This line joins a vacuum oven's chamber to the valve on its control panel. A 2 l/s pump empties 23 litres through it, and air or nitrogen later returns the same way. Datum: the cabinet's lower left front corner, x right, y back, z up, in mm.
- Chamber end: a compression socket for 10 mm tube, 14 deep, opening to the left. The tube ends at (295, 343.5, 268).
- Valve end: the same kind of socket, opening to the rear. The tube ends at (48, 12, 353.5).
- The valve's passage is 8 mm, and the line should be no narrower.
- A partition at x 150 has a hole of 16 centred at y 343.5, z 268.
- The line goes in from the cabinet's left. The control panel, with the valve on it, is then pushed on from the front.
- Full vacuum inside; no corrosive vapours.
- 1,000 a year.

Pumping speed decides the bore. In viscous flow conductance goes with the fourth power of diameter, so a 4 mm bore would pass a sixteenth of what 8 mm does. Copper tube of 10 x 1 fits the sockets and gives the valve's full 8 mm.

Assembly decides the route. The first leg runs 247 mm along x, straight through the partition, so the tube slides into the chamber's socket from the left. The last runs 331.5 mm along y, so the panel's socket slides onto it from the front. An upright leg of 85.5 mm makes up the difference in height. That takes only two bends, both square.

The bends have a radius of 25 mm, 2.5 diameters, and leave long straight ends for the compression nuts. In the partition's hole the tube has 3 mm of air all round.

Vacuum hardly loads it: the wall sees 0.1 x 10 / (2 x 1) = 0.5 MPa. Copper is acceptable because corrosive vapours are excluded.

The model, in CadQuery:

```python
"""Suction line. The origin is the middle of the tube's chamber end, at (295, 343.5, 268) from the cabinet's corner; the axes run as the cabinet's."""

import cadquery as cq

G14_L = 9
R14_L = 11  # ISO 7-1 R1/4 on the fittings: a taper that seals in the thread, on PTFE tape
TAPER_OUT = R14_L - G14_L  # stays outside the port
WIDTH = 660
FASCIA_D = 46
COLUMN_X = 83  # middle of the fascia's flat
VALVE_AT = (COLUMN_X - 35, 353.5)
VALVE_L = 44
VALVE_BACK = 22
DOOR_W = 498
DOOR_H = 476
AXIS_X, AXIS_Z = WIDTH - DOOR_W / 2, DOOR_H / 2
CHAMBER_D = 280
WALL = 2.5
RIM_Y = -12
BACK_Y = RIM_Y + CHAMBER_D + WALL  # outer face of the back wall
STUB_L = 55
STUBS = {"pump": (-100, 30), "gauge": (-100, 76)}  # x and z of the ports on the chamber's back, from its axis
MAIN_TUBE = 10
TUBE_WALL = 1
TUBE_BEND = 2.5
ELBOW = 16
CONNECTOR_SEAT = 12
LINE_Y = BACK_Y + STUB_L + TAPER_OUT + ELBOW
VALVE_REACH = VALVE_L / 2 + TAPER_OUT  # from the ball to the shoulder of each of its three fittings


def tube(d, corners):
    """Tube through the corners, all square, drawn from its first end."""
    points = [cq.Vector(*c) - cq.Vector(*corners[0]) for c in corners]
    radius = TUBE_BEND * d
    edges = []
    start = points[0]
    for before, corner, after in zip(points, points[1:], points[2:]):
        along = (corner - before).normalized()
        onward = (after - corner).normalized()
        bend_start = corner - along * radius
        bend_end = corner + onward * radius
        edges.append(cq.Edge.makeLine(start, bend_start))
        edges.append(cq.Edge.makeTangentArc(bend_start, along, bend_end))
        start = bend_end
    edges.append(cq.Edge.makeLine(start, points[-1]))
    path = cq.Wire.assembleEdges(edges)
    return (
        cq.Workplane(cq.Plane(origin=(0, 0, 0), normal=points[1]))
        .circle(d / 2)
        .circle(d / 2 - TUBE_WALL)
        .sweep(path)
    )


def chamber_end(name):
    return AXIS_X + STUBS[name][0] - ELBOW, LINE_Y, AXIS_Z + STUBS[name][1]


COMMON_END_Y = VALVE_BACK - FASCIA_D + VALVE_REACH + CONNECTOR_SEAT
SUCTION_Z = chamber_end("pump")[2]
SUCTION_LINE = [chamber_end("pump"), *[(VALVE_AT[0], y, z) for y, z in ((LINE_Y, SUCTION_Z), (LINE_Y, VALVE_AT[1]), (COMMON_END_Y, VALVE_AT[1]))]]

result = tube(MAIN_TUBE, SUCTION_LINE)
```
